Inside a small survey boat, two trays of electrical units lie over a flat plastic skin, and each rests on two of these supports, one at either end. The skin is flat from 115 to 197 mm off the boat's centreline and drops away on both sides. A tray is 2 mm aluminium and reaches from 76 to 198 mm off the centreline; with its units it weighs about 0.6 kg, and screw ends stand 3 mm below it. It must slide in from the centreline side, stay down at its outer edge in a 5 g knock (15 N a support), and be locked by one 3.5 x 9.5 mm tapping screw through a hole 84 mm off the centreline, because nobody can reach the outer edge. Damp air; 240 a year.

Only the inner end can be reached, so the outer end has to hold itself. I make one long foot, 14 mm wide, with a hook at its far end. The hook leaves 2.2 mm for the 2 mm sheet and reaches 5.7 mm over its edge; its lip is bevelled, so the tray finds its way in blind.

The foot is 12 mm high. That clears the 3 mm screw ends and holds the whole locking screw, which stands 7.5 mm below the tray in a 2.8 mm hole. The underside is glued where the skin is flat, so the skin needs no holes; the inner 38 mm reach out beyond it to the tray's screw.

A mould that opens along the 14 mm width would free the hook without a slide; only the screw hole would need a side pin, or a drill afterwards. But the mould itself has to be paid for. At 240 a year I sinter it from PA12 powder, which costs no tool, and 15 N is little for a 3 mm hook.

The model, in CadQuery:

```python
"""Bearer. A tray slides under its hook, and takes one screw at the inboard end."""

import cadquery as cq

TRAY_Y = (76, 198)
TRAY_T = 2
BEARER_W = 14
BEARER_H = 12
HOOK = (6, 3)
TRAY_SCREW_Y = 84
PILOT = {2: 1.6, 2.2: 1.8, 2.9: 2.4, 3.5: 2.8}

(reach, wall), edge, gap = HOOK, TRAY_Y[1] + 0.3, BEARER_H + TRAY_T + 0.2

bearer = (
    cq.Workplane("YZ")
    .polyline([
        (TRAY_Y[0] + 1, 0),
        (edge + wall, 0),
        (edge + wall, gap + wall),
        (edge - reach, gap + wall),
        (edge - reach, gap + 1),
        (edge - reach + 2, gap),
        (edge, gap),
        (edge, BEARER_H),
        (TRAY_Y[0] + 2, BEARER_H),
        (TRAY_Y[0] + 1, BEARER_H - 1),
    ])
    .close()
    .extrude(BEARER_W / 2, both=True)
)

result = (
    bearer
    .copyWorkplane(cq.Workplane("XY", origin=(0, TRAY_SCREW_Y, BEARER_H)))
    .circle(PILOT[3.5] / 2)
    .cutBlind(-BEARER_H)
)
```
